M6 bolts pass upright through the hollow lower rails of a robot chassis and clamp a base plate below and equipment trays above. Something must keep each bolt from squashing the rail.
- Rail: welded steel box section, 25 mm wide, 40 mm high, 2 mm wall. The bolt runs through the 40 mm height. The holes for this part are 10.1 mm, chamfered 1.2 mm at the rail's outer faces to take a weld.
- Trays and base plate lie flat on the rail, so nothing may stand proud of it.
- Clamping force: 6 kN a bolt.
- The bolts must pass through ten places at once, with the errors of a welded frame.
- The rail is open to wet and mud, and is coated after welding.
- Quantity: 100 a year.

A plain length of tube does the job: 10 mm outside, 1.5 mm wall, sawn to 40 mm so that it ends flush with both faces of the rail.

The 7 mm bore gives an M6 bolt 0.5 mm of play all round, which takes up small errors between the ten places. The ring's area is π/4 × (10² − 7²) = 40 mm², so 6 kN presses it at 150 MPa, below the 235 MPa yield even if the rail's walls carry nothing.

S235 suits the rail for welding. The weld fills the chamfer round each end and is dressed flush, so that the trays lie flat and no water enters the rail there. Precision tube comes at the right diameter, so the saw cut is the only operation. A turned bush would do no more and cost more.

CAD program (CadQuery, mm):

```python
"""Rail sleeve."""

import cadquery as cq

SILL_H = 40
CRUSH_WALL = 1.5
CRUSH_TUBES = {"Rail sleeve": (10, SILL_H)}  # welded in where bolts cross a tube

name = "Rail sleeve"

d, length = CRUSH_TUBES[name]
result = cq.Workplane("XY").circle(d / 2).circle(d / 2 - CRUSH_WALL).extrude(length)
```
